The turret is the swivelling body of a six-axis robot arm and carries the shoulder drive. Datum: swivel axis at the arm's mounting face; x forward, y left, z up.

- Swivel reducer: face z 200, pilot 160 × 18, twelve M8 on 175.
- Above it: bearing 85 × 10 from z 251, seal 72 × 8 from z 262.
- Swivel motor, upright: x −79.5, face z 274, pilot 70, four M6 on 90.
- Shoulder axis, crosswise: x 155, z 450. Reducer face y −122, pilot 144 × 27, sixteen M6 on 157. Motor face y −76, pilot 95, four M6 on 115.
- Covers: z 360 over the swivel motor, y 66 over the shoulder motor, z 551 over its plugs.
- Conduit gland M36 × 1.5, right side, x 20, z 308.
- Harness bracket: two M4 at x −29, y −48 and −60, z 274.
- Zero pins, 4 mm: upright into the base at x 116, y 0; crosswise into the lower arm at x 93, z 534.
- Fixed swivel stop: 22 mm sleeve on the base at x −123, y 0, z 195 to 214, met at ±171° of swivel.
- Shoulder stop: 16 mm post, foot at y −107, 105 mm from the shoulder axis, 154° forward from upright; 11.9 kN, 9 mm out.
- Peak torques: shoulder 1,250 N m, swivel 662 N m.
- Splashes outside, grease inside; 300 a year.

Two drives at right angles, with room for motors and cables between them, ask for a stiff hollow box. I cast it in grey iron with sand cores. Its weight lies close to the swivel axis, so iron costs the drive little. The mould parts on the centre plane, with 1.5° of draft and 3 mm of stock on machined faces.

The side walls are 9 mm. The wall that carries the shoulder drive has a 30 mm deep reducer pocket on one side and the motor on the other, which leaves 16 mm between them. The motor's M6 threads, 10 mm deep, therefore end blind.

The neck is 212 mm across, which leaves 18.5 mm of iron outside the M8 circle. A low dog is cast at its foot for the swivel stop. At radius 122 it is 16.5 mm wide, which puts contact with the 22 mm sleeve at ±171°. The shoulder post gets a 24 mm deep seat in a boss that runs out into the belly. This boss stands 15 mm out of the belly and thins toward the parting, so by itself it would lock in the mould. One more sand core, laid in from the parting, must shape the space behind it.

The part in build123d (millimetres):

```python
"""Turret."""

from bisect import bisect
from functools import cache
from itertools import accumulate
from math import acos, atan2, copysign, cos, hypot, pi, radians, sin, tan
from typing import NamedTuple
from build123d import *

SHOULDER_X, SHOULDER_Z = 155, 450
RANGES = {"swivel": (-170, 170), "shoulder": (-90, 155), "elbow": (-150, 85),
          "roll": (-180, 180), "bend": (-135, 135), "flange": (-360, 360)}
PITCH = {3: 0.5, 4: 0.7, 5: 0.8, 6: 1, 8: 1.25, 10: 1.5, 16: 2}
STOCK, DRAFT = 3, 1.5  # on sand castings
LEAD_IN = 0.5
ZERO_PIN = 4  # with an axis at 0, a pin of this size slides through reamed holes of both its links


def facing(way, x=0, y=0, z=0):
    """The plane of a face through (x, y, z) that looks this way."""
    normal = [int(way[0] + "1") * (way[1] == k) for k in "XYZ"]
    return Plane((x, y, z), x_dir=(0, normal[0], 0) if way[1] == "X" else (1, 0, 0), z_dir=normal)


def up(z=0):
    return facing("+Z", z=z)


def down(z=0):
    return facing("-Z", z=z)


def ring(count, pcd, start=0):
    """Places on a bolt circle."""
    return on_circle(pcd, *(start + 360 * k / count for k in range(count)))


def on_circle(pcd, *angles):
    return [(pcd / 2 * cos(radians(a)), pcd / 2 * sin(radians(a))) for a in angles]


def corners(width, height, x=0, y=0):
    return [(x + i * width / 2, y + j * height / 2) for i, j in ((1, 1), (-1, 1), (-1, -1), (1, -1))]


def rounded(x0, x1, y0, y1, r):
    """The corner circles of a rounded rectangle."""
    return [(x1 - r, y1 - r, r), (x0 + r, y1 - r, r), (x0 + r, y0 + r, r), (x1 - r, y0 + r, r)]


def arcs_round(circles):
    """Start, middle and end of each arc of a band laid anticlockwise round circles (x, y, r); r < 0 is a hollow."""
    leaving = [atan2(v - y, u - x) - acos((r - s) / hypot(u - x, v - y))
               for (x, y, r), (u, v, s) in zip(circles, [*circles[1:], circles[0]])]
    arcs = []
    for k, (x, y, r) in enumerate(circles):
        sweep = (leaving[k] - leaving[k - 1]) % copysign(2 * pi, r)
        arcs.append([(x + r * cos(leaving[k] - t * sweep), y + r * sin(leaving[k] - t * sweep)) for t in (1, 0.5, 0)])
    return arcs


def outline(circles, plane=Plane.XY):
    """A sketch of tangent lines and arcs round these circles."""
    with BuildSketch(plane) as sketch:
        if len(circles) == 1:
            with Locations(circles[0][:2]):
                Circle(circles[0][2])
        else:
            arcs = arcs_round(circles)
            with BuildLine():
                for k, arc in enumerate(arcs):
                    Line(arcs[k - 1][2], arc[0])
                    ThreePointArc(*arc)
            make_face()
    return sketch.sketch


def polygon(points, plane=Plane.XY):
    """A sketch through (x, y); a third number chamfers that corner, or rounds it if negative."""
    with BuildSketch(plane) as sketch:
        with BuildLine():
            Polyline(*(p[:2] for p in points), close=True)
        make_face()
        for x, y, edge in (p for p in points if len(p) == 3):
            corner = sketch.vertices().sort_by_distance((x, y, 0))[0]
            chamfer(corner, edge) if edge > 0 else fillet(corner, -edge)
    return sketch.sketch


def turned(points, plane=Plane.XY, mode=Mode.ADD):
    """Revolves a half section (r, z) about the plane's normal."""
    revolve(polygon(points, Plane(plane.origin, plane.x_dir, -plane.y_dir)), Axis(plane.origin, plane.z_dir), mode=mode)


def mound(circles, plane, height, edge=0, draft=DRAFT):
    """A drafted extrusion with a rounded top edge: what one half of a mould forms."""
    with BuildPart() as body:
        if len(circles) == 1:
            x, y, r = circles[0]
            turned([(0, 0), (r, 0), (r - height * tan(radians(draft)), height), (0, height)], Plane(plane.location * Pos(x, y)))
        else:
            extrude(outline(circles, plane), height, taper=draft)
        if edge:
            fillet(body.faces().sort_by(Axis(plane.origin, plane.z_dir))[-1].edges(), edge)
    return body.part


def section(z, x0, x1, y0, y1, rear, front):
    """A full, rounded section at height z, widest on the parting x = 0 and drafted from it."""
    y, half, edges = (y0 + y1) / 2, (y1 - y0) / 2, []
    for reach, power in ((x1, front), (x0, rear)):
        lean = tan(radians(DRAFT)) * abs(reach)
        turns = [k * pi / 400 for k in range(401)]
        rise = [sin(t) ** (2 / power) if 0 < k < 400 else 0 for k, t in enumerate(turns)]
        fine = [Vector(reach * r, y + (half - lean * r) * copysign(abs(cos(t)) ** (2 / power), cos(t)), z) for t, r in zip(turns, rise)]
        run = [0, *accumulate((b - a).length for a, b in zip(fine, fine[1:]))]
        spots = [(bisect(run, run[-1] * k / 16) - 1, run[-1] * k / 16) for k in range(1, 16)]
        points = [fine[0], *(fine[i] + (fine[i + 1] - fine[i]) * ((s - run[i]) / (run[i + 1] - run[i])) for i, s in spots), fine[-1]]
        ways = [Vector(way * reach, -lean, 0).normalized() * (run[-1] / 16) for way in (1, -1)]
        edges.append(Edge.make_spline(points, ways, parameters=list(range(17)), scale=False))
    return Wire(edges)


def flowing(rows, fullness, wall=0):
    """A smooth body through rows (z, x0, x1, y0, y1), or the room that leaves this wall in it."""
    return Solid.make_loft([section(z, x0 + wall, x1 - wall, y0 + wall, y1 - wall, *fullness) for z, x0, x1, y0, y1 in rows])


class Cut(NamedTuple):
    """One machined feature. Its plane lies on the finished face and looks out of the metal."""
    kind: str  # face, pocket, keyway, bore, seat (H7), spot, drill, ream or tap
    at: Plane
    d: float = 0
    depth: float = 0
    spots: list = ((0, 0),)
    rise: float = 0  # metal above the plane that goes too
    cored: float = 0  # the opening that is there already
    circles: list = ()
    pitch: float = 0
    through: bool = False
    lead: float = 0  # the chamfer at a seat's mouth


def pocket(at, circles, depth=0, rise=0):
    return Cut("pocket", at, depth=depth, circles=circles, rise=rise)


def bore(at, d, depth=0, cored=0, rise=0):
    return Cut("bore", at, d, depth, cored=cored, rise=rise)


def seat(at, d, depth, cored=0, through=False, lead=LEAD_IN):
    return Cut("seat", at, d, depth, cored=cored, through=through, lead=lead)


def spot(at, d, spots=((0, 0),), rise=2 * STOCK):
    return Cut("spot", at, d, spots=spots, rise=rise)


def drilled(at, d, depth, spots=((0, 0),), through=True):
    return Cut("drill", at, d, depth, spots, through=through)


def reamed(at, d, depth, spots=((0, 0),), through=False):
    return Cut("ream", at, d, depth, spots, through=through)


def tapped(at, d, depth, spots=((0, 0),), through=False, pitch=0):
    return Cut("tap", at, d, depth, spots, through=through, pitch=pitch or PITCH[d])


def pilot_hole(cut):
    """Diameter and depth of what is drilled for a tap or reamer."""
    d, beyond = (cut.d - cut.pitch, 3 * cut.pitch) if cut.kind == "tap" else (cut.d - 0.2, 1)
    return round(d + 0.001, 1), cut.depth + (0 if cut.through else beyond)


def machine(cuts):
    """Takes these features out of the part that is being built."""
    for cut in cuts:
        r = cut.d / 2
        with BuildPart(mode=Mode.PRIVATE) as tool:
            if cut.circles:
                extrude(outline(cut.circles, up(-cut.depth)), cut.depth + cut.rise)
            elif cut.kind == "seat":
                turned([(0, -cut.depth), (r, -cut.depth), (r, -cut.lead), (r + cut.lead, 0), (0, 0)])
            elif cut.kind in ("tap", "ream") and not cut.through:
                d, depth = pilot_hole(cut)
                turned([(0, -depth), (d / 2, -depth), (d / 2, -cut.depth), (r, -cut.depth), (r, 0), (0, 0)])
            else:
                turned([(0, -cut.depth), (r, -cut.depth), (r, cut.rise), (0, cut.rise)])
        add([tool.part.moved(cut.at.location * Pos(*place)) for place in cut.spots], mode=Mode.SUBTRACT)


class Servo(NamedTuple):
    name: str
    frame: float
    lengths: tuple  # stator, brake, encoder
    flange: float
    pilot: float
    spots: list
    screw: int
    shaft_d: float
    shaft_l: float
    key: float
    end_screw: int
    plug: str
    grams: tuple  # stator, rotor, brake, encoder


class Cycloid(NamedTuple):
    name: str
    flange_d: float
    flange_t: float
    body_d: float
    back: float  # the pilot's length
    face: float  # the output face, from the mounting face
    output_d: float
    case_pcd: float
    case_screw: int
    output_spots: list
    dowel_r: float
    module: float
    crank_teeth: int
    crank_d: float
    motor_gap: float  # the motor's face, behind the mounting face
    grams: tuple  # case, carrier, crank


SERVO_L = Servo("AC servo 1.5 kW 200 V, 4.9 N m, 100 frame, with 24 V brake and absolute encoder", 100, (108, 32, 25), 10, 95,
                ring(4, 115, 45), 6, 19, 40, 6, 5, "Mini-Fit 2x5", (3500, 1300, 1000, 200))
SERVO_M = Servo("AC servo 850 W 200 V, 2.7 N m, 80 frame, oil-tight shaft, with 24 V brake and absolute encoder", 80, (96, 30, 24), 8, 70,
                ring(4, 90, 45), 6, 16, 35, 5, 4, "Mini-Fit 2x5", (2000, 750, 600, 150))
SERVO_SEAT = 3.5
FACE_GROOVE = (2, 1.15)
CYCLOID_L = Cycloid("two-stage cycloidal reducer, size 50, 500 N m, 137:1, 40 pins", 169, 18, 144, 27, 38, 128, 157, 6,
                    on_circle(98, *range(50, 131, 20), *range(230, 311, 20)), 34, 1, 51, 16, 46, (3400, 3500, 190))
CASE_BOLTS = 16
PINION_HUB, PINION_SEAL = 30, (30, 42, 7)  # lip seal: shaft, outside, width
POST_D = 16
POST_SEAT = 24
BUFFER_D = 26
EAR_R, EAR_T = 16, 32  # what holds the posts
SWIVEL_OVERRUN = 1
SWIVEL_BUFFER_D = 22
STOP_R1 = 123
DOG_HALF = STOP_R1 * sin(radians(180 - RANGES["swivel"][1] - SWIVEL_OVERRUN)) - SWIVEL_BUFFER_D / 2
DOG_ROWS = [(97, 26, 201, 222), (104, 21, 201, 220), (110, 14.5, 201, 217), (116, 9.5, 201, 215), (122, DOG_HALF, 201, 214), (128, 7, 202, 212)]
SWIVEL_Z = 200
SWIVEL_PILOT = (160, 18)
SWIVEL_BOLTS = ring(12, 175, 15)
SWIVEL_MODULE = 1.5
SWIVEL_TEETH = (25, 81)
GEAR_BEARING, GEAR_BEARING_Z = (65, 85, 10), 251
TUBE_D = 50
TUBE_SEAL, TUBE_SEAL_Z = (TUBE_D, 72, 8), GEAR_BEARING_Z + GEAR_BEARING[2] + 1
SWIVEL_ZERO = [(116, 0)]  # through the dog into the base
GREASE_PLUG = dict(d=10, pitch=1)


def grease_port(at, depth, d=6, rise=2 * STOCK):
    return [spot(at, 18, rise=rise), tapped(at, depth=9, **GREASE_PLUG), drilled(at.offset(-10), d, depth - 10)]


def sealed_seat(at, d, depth, cored=0, through=False):
    """A pilot's seat, with the groove for an O-ring round its mouth."""
    wide, deep = FACE_GROOVE
    return [bore(at, d + 2 * wide, deep, cored), seat(at.offset(-deep), d, depth - deep, cored, through)]


BRACKET_SCREWS = [(-6, -17), (6, -17)]
TIE_OFF = 12
FLAG_L = 54
TURRET_BRACKET = Plane((-TIE_OFF, -FLAG_L, 274), x_dir=(0, -1, 0))
NECK_R, BARREL_R, TURRET_NEAR, TURRET_FAR, TURRET_WALL = 106, 97, 107, 62, 9
TURRET_DECK_Z, TURRET_TOP_Z, MOTOR_1_Z = 360, 551, 274
MOTOR_1_X = -SWIVEL_MODULE * sum(SWIVEL_TEETH) / 2
TURRET_SIDE = [(-130, 286, 22), (56, 304, 42), (180, 388, 40), (SHOULDER_X, SHOULDER_Z, BARREL_R), (52, 371, -8), (-138, 349, 14)]
TURRET_ROOM = [(-130, 289, 12), (56, 308, 32), (178, 390, 31), (SHOULDER_X, SHOULDER_Z, 86), (170, 468, 70), (150, 452, 80), (52, 369, -20), (-136, 342, 7)]
TURRET_BROW = [(245, 473, 12), (176, 474, 80), (100, 516, 38), (69, 473, 12)]
SPIGOT_R = 91  # of the barrel's end, which carries reducer 2
SHOULDER_FACE = facing("-Y", SHOULDER_X, -122, SHOULDER_Z)
MOTOR_2_FACE = facing("+Y", SHOULDER_X, SHOULDER_FACE.origin.Y + CYCLOID_L.motor_gap, SHOULDER_Z)
BARREL_END, BARREL_SCREWS = facing("+Y", SHOULDER_X, 66, SHOULDER_Z), ring(6, 170)
MOTOR_1_FACE = facing("+Z", MOTOR_1_X, 0, MOTOR_1_Z)
DECK, HOOD_SCREWS = facing("+Z", -52, -22, TURRET_DECK_Z), [(x, y) for x in (-72, -4, 64) for y in (-75, 75)]
LID = facing("+Z", 140, -28, TURRET_TOP_Z)
LID_SCREWS = corners(80, 68)
TURRET_GLAND, GLAND_THREAD = facing("-Y", 20, -TURRET_NEAR - 2, 308), 36
STOP_R2, BUFFER_ANGLE_2 = 105, 154  # from straight up, forward
SHOULDER_BUFFER = facing("-Y", SHOULDER_X + STOP_R2 * sin(radians(BUFFER_ANGLE_2)), -TURRET_NEAR,
                         SHOULDER_Z + STOP_R2 * cos(radians(BUFFER_ANGLE_2)))
SHOULDER_ZERO = (-62, 84)  # x and z from the axis
SHIPPING_HOLE = facing("-Y", 90, -TURRET_NEAR - 2, 326)  # a screw closes it once the shipping bracket is off
SIDE_HOLE = facing("-Y", -27, -TURRET_NEAR - 2, 284)  # for a tube clip; a screw closes it
TURRET_BEADS = [[(-126, 322, 8), (-44, 326, 12)], [(-27, 284, 10), (8, 302, 12)], [(34, 312, 16), (90, 326, 14)]]
SWIVEL_OUTLET = facing("-Y", 0, -NECK_R - 4, 238)
SHOULDER_OUTLET = facing("+Z", SHOULDER_X, SHOULDER_FACE.origin.Y + CYCLOID_L.back - 0.5, TURRET_TOP_Z - 3)  # for used grease


def drive_seats(mount, motor_face, reducer, motor):
    """What a housing needs for a cycloidal reducer on one side of a wall and its motor on the other."""
    cavity = reducer.back + 3
    return [bore(mount, reducer.flange_d + 36, cored=reducer.body_d - 8, rise=4),
            seat(mount, reducer.body_d, cavity, cored=28),
            tapped(mount, reducer.case_screw, 2.5 * reducer.case_screw, ring(CASE_BOLTS, reducer.case_pcd)),
            bore(motor_face, 1.4 * motor.frame, cored=28, rise=4),
            seat(motor_face, motor.pilot, SERVO_SEAT, cored=28),
            seat(motor_face.offset(-SERVO_SEAT), PINION_SEAL[1], PINION_SEAL[2], cored=28),
            bore(mount.offset(-cavity), PINION_HUB + 6, reducer.motor_gap - cavity - 9, cored=28),
            tapped(motor_face, motor.screw, 10, motor.spots)]


def post_seat(at):
    return [spot(at, BUFFER_D + 2), seat(at, POST_D, POST_SEAT)]


def gland_port(at):
    return [bore(at, 56, rise=6), tapped(at, GLAND_THREAD, 14, through=True, pitch=1.5)]


TURRET_CUTS = [
    bore(down(SWIVEL_Z), 2 * NECK_R + 24, cored=150, rise=6),
    seat(down(SWIVEL_Z), SWIVEL_PILOT[0], SWIVEL_PILOT[1] + 2, cored=130),
    tapped(down(SWIVEL_Z), 8, 17, SWIVEL_BOLTS),
    bore(down(GEAR_BEARING_Z), 104, cored=60, rise=4),
    seat(down(GEAR_BEARING_Z), GEAR_BEARING[1], GEAR_BEARING[2], cored=60),  # the outer ring slides in
    bore(down(GEAR_BEARING_Z + GEAR_BEARING[2]), 80, 1, cored=60),
    seat(down(TUBE_SEAL_Z), *TUBE_SEAL[1:], cored=60),
    pocket(DECK, rounded(-120, 94, -105, 105, 12), rise=4), tapped(DECK, 4, 8, HOOD_SCREWS),
    pocket(up(MOTOR_1_Z), rounded(-124, 34, -43, 43, 11), rise=4),
    pocket(up(MOTOR_1_Z), rounded(-42, 8, -74, -20, 11), rise=4),
    bore(up(MOTOR_1_Z), 68, 5, cored=60),
    *sealed_seat(MOTOR_1_FACE, SERVO_M.pilot, SERVO_SEAT), bore(MOTOR_1_FACE.offset(-SERVO_SEAT), 44, 44.5),
    tapped(MOTOR_1_FACE, SERVO_M.screw, 10, SERVO_M.spots),
    tapped(TURRET_BRACKET, 4, 8, BRACKET_SCREWS),
    pocket(LID, rounded(-75, 75, -86, 98, 12), rise=4), pocket(LID, rounded(-33, 33, -27, 27, 11), 26), tapped(LID, 4, 8, LID_SCREWS),
    *drive_seats(SHOULDER_FACE, MOTOR_2_FACE, CYCLOID_L, SERVO_L),
    bore(BARREL_END, 196, cored=150, rise=4), tapped(BARREL_END, 5, 8, BARREL_SCREWS),
    *gland_port(TURRET_GLAND),
    *post_seat(SHOULDER_BUFFER), spot(SHIPPING_HOLE, 18), tapped(SHIPPING_HOLE, 6, TURRET_WALL + 3, through=True),
    spot(SIDE_HOLE, 11), tapped(SIDE_HOLE, 5, 7.5),
    reamed(down(SWIVEL_Z), ZERO_PIN, 17, SWIVEL_ZERO, True),
    reamed(facing("-Y", SHOULDER_X, -TURRET_NEAR - 1, SHOULDER_Z), ZERO_PIN, 10, [SHOULDER_ZERO]),
    *grease_port(SWIVEL_OUTLET, 48), *grease_port(SHOULDER_OUTLET, 28)]
NEAR, FAR = facing("-Y"), Plane((0, 0, 0), x_dir=(-1, 0, 0), z_dir=(0, 1, 0))


def both_halves(circles, near, far, edge):
    """A side view (x, z), drawn out to both sides of the parting y = 0."""
    with BuildPart() as body:
        if near:
            add(mound(circles, NEAR, near, edge))
        if far:
            add(mound([(-x, z, r) for x, z, r in reversed(circles)], FAR, far, edge))
    return body.part


def blend(r):
    """Fillets the corners between what was added last and the rest."""
    fillet(edges(Select.NEW), r)


def cored(at, d, depth, proud=8):
    """A round passage of a core, through the face at this plane."""
    extrude(outline([(0, 0, d / 2)], at.offset(-depth)), depth + proud)


def side_view(at, r):
    """The circle of a boss round this face, as the side view has it."""
    return at.origin.X, at.origin.Z, r


BLISTER_L = 96  # the boss of the shoulder's post runs out into the turret's belly


@cache
def turret_outside():
    with BuildPart() as body:
        add(both_halves(TURRET_SIDE, TURRET_NEAR, TURRET_FAR, 9))
        add(both_halves(TURRET_BROW, TURRET_NEAR + 1, TURRET_FAR + 6, 7))
        blend(4)
        add(both_halves([side_view(SHOULDER_FACE, SPIGOT_R + 3)], STOCK - SHOULDER_FACE.origin.Y, 0, 0))
        add(both_halves([side_view(SHOULDER_FACE, BARREL_R - 2)], 0, BARREL_END.origin.Y + STOCK, 0))
        turned([(0, SWIVEL_Z - 6), (NECK_R, SWIVEL_Z - 2), (NECK_R, 282, -6), (60, 296), (0, 298)])
        blend(4)
        add(both_halves(rounded(-128, -40, 248, 280, 10), 48, 48, 6))  # under motor 1
        add(both_halves([side_view(TURRET_GLAND, 28)], STOCK - TURRET_GLAND.origin.Y, 0, 0))
        blend(2)
        for bead in TURRET_BEADS:
            add(mound(bead, NEAR.offset(TURRET_NEAR - 2), 5.5, 2, 20))
        turned([(0, -BLISTER_L), (2, -BLISTER_L), (EAR_R, -EAR_T, -60), (EAR_R, 2, -1.5), (0, 2)], SHOULDER_BUFFER)
        add(both_halves([side_view(SWIVEL_OUTLET, 17), (-22, 244, 17)], NECK_R + 6, 0, 5))
        add(facing("+X") * flowing([(r, -half, half, z0, z1) for r, half, z0, z1 in DOG_ROWS], (4, 4)))
    return body.part


@cache
def turret_room():
    with BuildPart() as room:
        extrude(outline(TURRET_ROOM, facing("-Y", y=TURRET_FAR - TURRET_WALL)), TURRET_NEAR + TURRET_FAR - 2 * TURRET_WALL)
        fillet(room.edges().filter_by(Axis.Y, reverse=True), 5)
        extrude(outline([(0, 0, 90)], MOTOR_2_FACE.offset(STOCK)), -40, mode=Mode.SUBTRACT)  # the wall that carries drive 2
        extrude(outline([(0, 0, EAR_R)], SHOULDER_BUFFER), -EAR_T, mode=Mode.SUBTRACT)
        cored(BARREL_END, 152, 20)
        cored(SHOULDER_FACE, CYCLOID_L.body_d - 2 * STOCK, CYCLOID_L.back)
        cored(SHOULDER_FACE, 30, 55)
        extrude(outline(rounded(-80, 88, -66, 70, 14), DECK.offset(-20)), 28)
        turned([(0, SWIVEL_Z - 12), (77, SWIVEL_Z - 12), (77, SWIVEL_Z + 17), (67, SWIVEL_Z + 17), (67, GEAR_BEARING_Z - STOCK, -3),
                (31, GEAR_BEARING_Z - STOCK), (31, 290), (0, 290)])
    return room.part


with BuildPart() as turret:
    add(turret_outside())
    add(turret_room(), mode=Mode.SUBTRACT)
    machine(TURRET_CUTS)

result = turret.part
```
